- Holds 200 N of hand tools in a workshop cabinet's drawer.
- y = 0 is the back of the drawer front, z = 0 its mid-height, x = 0 its middle.
- Slides: 500 mm long, 35 mm high, their inner faces 430 mm apart, from y = 20, centred at z = −2. M4 threads at y = 90 and 470.
- Drawer front: 60 mm high, fixed by two M4 screws of the handle at x = ±120, z = 14.
- A lock sits in the front at x = 185, z = 7; its 22 mm nut and 33 mm cam need free room behind the front.
- Above: screw heads of the slide supports at z = 29.
- Below: a fixed panel whose top is at z = −34.
- Free depth: about 700 mm.
- 1,500 a year.

A shallow open box at this volume is bent from one sheet; a pressing tool would cost more than it saves. I use 1.5 mm DC01 steel, powder coated against scratches.

The outside width is 430 mm, so the sides lie flat on the slides. The floor at z = −27 and the 50 mm walls keep the box clear of the panel below and 6 mm under the screw heads. It is 550 mm deep and carries the slides over their full length.

The front wall is only 300 mm wide. It takes both handle screws but ends at x = 150, clear of the lock's nut, which starts at 174. The drawer front closes the rest.

The side walls stop 4 mm short of each end, so that the bends do not tear into each other. The corners stay open and need no welding. The back wall is 418 mm wide and fits between the sides.

Square cut edges can cut a hand that reaches into the drawer. So all edges are deburred before coating, and the rims of the four walls are broken by 0.3 mm on both faces.

CAD program (CadQuery, mm):

```python
"""Drawer tray."""

import math

import cadquery as cq

CLEAR = {2: 2.4, 3: 3.4, 4: 4.5, 5: 5.5, 6: 6.6, 8: 9, 10: 11, 12: 13}
RELIEF = 1
PANEL = 1.5
EDGE_BREAK = 0.3  # on the rims, which a hand meets; all other edges are deburred
HANDLE_SCREW = 120
HANDLE_Z = 14
TRAY_WIDTH, TRAY_DEPTH, TRAY_HEIGHT, TRAY_LIP, TRAY_BACK = 430, 550, 50, 300, 418
SLIDE_HOLES = (70, 450)

TRAY_FLOOR, SLIDE_Z, SLIDE_Y = -27, -2, 20
SLIDE_SCREWS = [(x, 0) for x in SLIDE_HOLES]
HANDLE_SCREWS = [(-HANDLE_SCREW, HANDLE_Z), (HANDLE_SCREW, HANDLE_Z)]

half, low, top, bend = TRAY_WIDTH / 2, TRAY_FLOOR, TRAY_FLOOR + TRAY_HEIGHT, 2 * PANEL + RELIEF


def bent_wall(plane, outer, flange, width):
    """Wall with its outer face at outer, bent into a floor flange; the inside radius is one thickness."""
    t = math.copysign(PANEL, flange)
    return (
        plane.moveTo(outer, top)
        .lineTo(outer, low + 2 * PANEL)
        .tangentArcPoint((outer + 2 * t, low), relative=False)
        .lineTo(outer + flange, low)
        .lineTo(outer + flange, low + PANEL)
        .lineTo(outer + 2 * t, low + PANEL)
        .tangentArcPoint((outer + t, low + 2 * PANEL), relative=False)
        .lineTo(outer + t, top)
        .close()
        .extrude(width / 2, both=True)
    )


middle = cq.Workplane("XZ", origin=(0, TRAY_DEPTH / 2, 0))
tray = (
    bent_wall(middle, -half, half, TRAY_DEPTH - 2 * bend)
    .mirror("YZ", union=True)
    .union(bent_wall(cq.Workplane("YZ"), 0, 20, TRAY_LIP))
    .union(bent_wall(cq.Workplane("YZ"), TRAY_DEPTH, -20, TRAY_BACK))
    .clean()
)

handle_holes = cq.Workplane("XZ").pushPoints(HANDLE_SCREWS).circle(CLEAR[4] / 2).extrude(-PANEL)
slide_holes = (
    cq.Workplane("YZ", origin=(0, SLIDE_Y, SLIDE_Z))
    .pushPoints(SLIDE_SCREWS)
    .circle(CLEAR[4] / 2)
    .extrude(half, both=True)
)
tray = tray.cut(handle_holes).cut(slide_holes)
tray = tray.edges(">Z").chamfer(EDGE_BREAK)  # the rims of the four walls

result = tray
```
